A rack-mounted water chiller carries its blown plastic tank in a drip tray, under a steel strap. We need the cushion between tank and tray.

- The tray floor is flat. With the strap screwed down, the tank's floor hangs 5.8 mm above it along one lengthwise line, and rises at 1° to both sides of that line.
- The usable floor of the tank is 143 mm long and 66 mm wide. The line runs 24 mm from one long edge. Beyond this area the corners curve upward.
- The strap closes to a fixed height, but blown tanks vary. None may rattle or be crushed.
- The tank holds up to 1.5 L.
- The cushion must stay put while the tank is lowered in from above.
- Drips of water or 20% glycol reach the tray.
- Volume: 2,000 a year.

The strap stops at a fixed height, so the cushion has to absorb the tank's variation. I chose soft self-adhesive EPDM foam, cut on a steel-rule die. It must be a closed-cell grade, as open cells would soak up the drips; EPDM stands both water and glycol. The adhesive holds it to the tray while the tank comes down.

It is 8 mm thick at its free height. Along the tank's lowest line the gap is 5.8 mm, so the foam is squeezed by 2.2 mm, or 27%. At the far long edge the 1° slope opens the gap to about 6.5 mm, which still leaves 1.5 mm of squeeze. A 6 mm sheet would not touch there.

The outline is 140 x 66 mm with 3 mm corners. It covers nearly all of the flat floor and stays off the curved heels. Water in a full tank weighs 1.5 kg x 9.81 = 15 N; over 9,240 mm² that is only 1.6 kPa, so the squeeze comes from the strap and a soft grade is enough.

The model, in CadQuery:

```python
"""Tank pad."""

import cadquery as cq

TANK_PAD_T = 8


result = (
    cq.Workplane("XY")
    .rect(66, 140)
    .extrude(TANK_PAD_T)
    .edges("|Z")
    .fillet(3)
)
```
